The counterweights of a walk-behind glass lifter hang on a tail beam behind its body. This part is one flank of that beam; a machine has two alike, so 300 a year.

Datum: the rear steering axis, and heights from the floor.

- Front: it butts on a wall that leans back 9°. The wall's face is 391 ahead of the axis at 435 high, and 349 ahead at 700.
- Rear: it meets an end plate, 435 to 700 high, whose face is 280 behind the axis.
- Two round bars of 40 mm pass through at 565 high, 108 ahead of the axis and 116 behind it. Weights hang on them, flat against the outer face.
- Load: 3.5 kN down, centred 400 behind the wall.
- Room: tyres turn below, up to 424; a steering stop sweeps above, from 732.
- Outdoor building sites.

A plain four-sided plate does this job. It takes the full 265 mm height of the end plate, which leaves 11 mm over the tyres and 32 mm under the steering stop.

At the wall the moment is 3.5 kN × 0.4 m = 1.4 kN m. A 12 mm plate of that height has a section modulus of 12 × 265² / 6 = 140,000 mm³, so the stress is 10 MPa. Strength is not the limit, and no flange or rib is needed.

The plate is S355, laser cut, and welded in place. The front edge is cut to the wall's 9° lean, so the weld there has an even gap over its whole height.

The two holes are 40.4 mm. That lets the bars slide through both flanks before welding and still places them well enough for the weights to hang level. The outer face has nothing standing out of it except the bars, so the first weight lies flat.

CAD program (build123d, mm):

```python
"""Tail side. x runs to the rear from the front axle, so the steering axis is at x = 1620; y is the height from the floor."""

import math
from build123d import *

sin, cos, tan = (lambda a, f=f: f(math.radians(a)) for f in (math.sin, math.cos, math.tan))
PLATE = 12
WELD_PLAY = 0.4
RAIL_TOP = 255
BULK_LEAN = 9
BULK_FOOT = 1190
BULK_T = 10
TAIL_LOW = 435
TAIL_TOP = 700
TAIL_END = 1900
WEIGHT_BARS = [(1512, 565), (1736, 565)]
CARRIER_D = 40


def bulk_x(z):
    """The front face of the bulkhead at that height."""
    return BULK_FOOT + (z - RAIL_TOP) * tan(BULK_LEAN)


def bulk_back(z):
    return bulk_x(z) + BULK_T / cos(BULK_LEAN)


def polar(centre, radius, angle):
    return centre[0] + radius * cos(angle), centre[1] + radius * sin(angle)


def heading(a, b):
    return math.degrees(math.atan2(b[1] - a[1], b[0] - a[0]))


def belt(*nodes):
    """The face inside a belt pulled anticlockwise round corners (x, y) and circles (x, y, r); a negative r rounds a hollow."""
    nodes = [(*n, 0)[:3] for n in nodes]
    normals = [heading(a, b) - math.degrees(math.acos((a[2] - b[2]) / math.dist(a[:2], b[:2]))) for a, b in zip(nodes, nodes[1:] + nodes[:1])]
    edges = []
    for k, node in enumerate(nodes):
        before, after, r, following = normals[k - 1], normals[k], node[2], nodes[(k + 1) % len(nodes)]
        if r:
            sweep = (after - before) % 360 - 360 * (r < 0)
            edges.append(Edge.make_three_point_arc(*(polar(node, r, before + sweep * f) for f in (0, 0.5, 1))))
        edges.append(Edge.make_line(polar(node, r, after), polar(following, following[2], after)))
    return Face(Wire(edges))


def holes(d, *points):
    with Locations(*points):
        Circle(d / 2, mode=Mode.SUBTRACT)


with BuildPart() as side:
    with BuildSketch():
        add(belt((bulk_back(TAIL_LOW), TAIL_LOW), (TAIL_END, TAIL_LOW), (TAIL_END, TAIL_TOP), (bulk_back(TAIL_TOP), TAIL_TOP)))
        holes(CARRIER_D + WELD_PLAY, *WEIGHT_BARS)
    extrude(amount=PLATE)

result = side.part
```
